Water must not enter a floor scrubber's console round its three camera windows. Each window has a flat cover of 174 × 46 mm with 9 mm corners and an 80 × 20 mm round-ended opening. Behind it are the console, with an opening of 127 × 32 mm, and the camera, whose 84 × 24 mm shoulder bears against the cover from inside. One seal has to serve both joints. Two spacers, 9 mm in diameter and 1.5 mm long, stand 150 mm apart and set the gap; two M3 screws, 116 mm apart, draw the camera forward. The moulded console isn't quite flat. Annual quantity: 900.

A moulded face that isn't flat needs something soft, so I use closed-cell sponge with an adhesive back. A steel-rule die cuts outline and holes in one stroke, which suits 900 a year.

The sponge is 2 mm thick and the spacers stop it at 1.5 mm. That is a squeeze of a quarter against the console, whatever the fitter does with the screwdriver. At the camera, the M3 screws set the squeeze.

Outline and window match the cover. The sponge therefore reaches 7 mm past the console's opening above and below, and also lies under the 2 mm shoulder of the camera. One piece seals both.

The spacer holes are 8.6 mm for 9 mm spacers, so the sponge grips them and they don't drop out during fitting. The M3 screws get 3.4 mm holes. These holes don't seal: they lie 16 mm beyond the camera's ends and still inside the console's opening, and leave 0.2 mm all round the screw, so water that crept under a bare head would run along the screw into the console. Each M3 screw therefore gets a bonded sealing washer, M3 size, under its head: two a window, 1,800 a year. The washer is about 1 mm thick, which the 30 mm screws can spare, as without it they stand 3.5 mm out behind the camera's strap.

The part in build123d (millimetres):

```python
"""Camera gasket. It seals the plate to the housing, and the camera's shoulder to the plate."""

import math
from build123d import *

BASE = (Align.CENTER, Align.CENTER, Align.MIN)
CUT = Mode.SUBTRACT
CLEAR = {3: 3.4, 4: 4.5, 5: 5.5, 6: 6.6, 8: 9}


def grid(place, dx, dy):
    """Places in a rectangle about a place; a pitch of 0 gives a pair."""
    return [place * Pos(x, y) for x in sorted({-dx / 2, dx / 2}) for y in sorted({-dy / 2, dy / 2})]


def lift(places, height):
    return [p * Pos(0, 0, height) for p in places]


def run(corners, shift=0.0, closed=False):
    """Lines and arcs through corners (x, y, radius), shifted to their left."""
    points = [Vector(*c[:2]) for c in corners]
    ways = [(b - a).normalized() for a, b in zip(points, points[1:] + points[:1])]
    left = lambda w: Vector(-w.Y, w.X)
    marks = []
    for k, (point, corner) in enumerate(zip(points, corners)):
        a, b = ways[k - 1], ways[k]
        if not closed and k in (0, len(points) - 1):
            marks.append([point + left(a if k else b) * shift])
            continue
        turn = math.atan2(a.cross(b).Z, a.dot(b))
        tip = point + (left(a) + left(b)) * (shift / (1 + a.dot(b)))
        radius = corner[2] - math.copysign(1, turn) * shift if len(corner) > 2 and corner[2] else 0
        back, sag = radius * math.tan(abs(turn) / 2), radius * (1 / math.cos(turn / 2) - 1)
        marks.append([tip - a * back, tip + (b - a).normalized() * sag, tip + b * back] if radius > 0.01 else [tip])
    edges = []
    for k, mark in enumerate(marks):
        after = marks[(k + 1) % len(marks)][0]
        if len(mark) == 3:
            edges.append(Edge.make_three_point_arc(*mark))
        if (closed or k < len(marks) - 1) and (after - mark[-1]).length > 1e-4:
            edges.append(Edge.make_line(mark[-1], after))
    return edges


def outline(corners, inset=0.0, plane=Plane.XY):
    """The face inside corners (x, y, radius), drawn smaller all round by inset."""
    if sum(a[0] * b[1] - a[1] * b[0] for a, b in zip(corners, [*corners[1:], corners[0]])) < 0:
        corners = corners[::-1]
    return plane * Face(Wire(run(corners, inset, True)))


def oblong(x0, y0, x1, y1, radius=0):
    return [(x0, y0, radius), (x1, y0, radius), (x1, y1, radius), (x0, y1, radius)]


def level(z):
    return Plane.XY.offset(z)


def holes(places, diameter, depth, above=0.0):
    """Holes down from the places, in the piece that is being built."""
    with Locations(*lift(places, -depth)):
        Cylinder(diameter / 2, depth + above, align=BASE, mode=Mode.SUBTRACT)


def pad(corners, plane, amount, mode=Mode.ADD):
    """An extrusion along a plane's normal, in the piece that is being built."""
    extrude(outline(corners, plane=plane), amount, dir=plane.z_dir, mode=mode)


def oval(length, width, z0, z1, place=Location(), mode=Mode.ADD):
    """A bar with round ends, in the piece that is being built."""
    with BuildSketch(Plane(place).offset(z0)) as shape:
        SlotOverall(length, width)
    extrude(shape.sketch, z1 - z0, dir=Plane(place).z_dir, mode=mode)


WINDOW_GASKET_T = 2
SPACER = (4.3, 9)
SPACER_SEAT = SPACER[1] - 0.4  # the gaskets keep the spacers captive
CAMERA_SIZE = (84, 24, 20)
WINDOW_LINE = oblong(-87, -23, 87, 23, 9)
STRAP_SCREWS = grid(Pos(0, 0, 2), 116, 0)  # they draw a strap against the back of each camera; a bonded washer seals each head

with BuildPart() as piece:
    pad(WINDOW_LINE, level(-WINDOW_GASKET_T), WINDOW_GASKET_T)
    oval(CAMERA_SIZE[0] - 4, CAMERA_SIZE[1] - 4, -WINDOW_GASKET_T, 0, mode=CUT)
    holes(grid(Location(), 150, 0), SPACER_SEAT, WINDOW_GASKET_T)
    holes(lift(STRAP_SCREWS, -2), CLEAR[3], WINDOW_GASKET_T)

result = piece.part
```
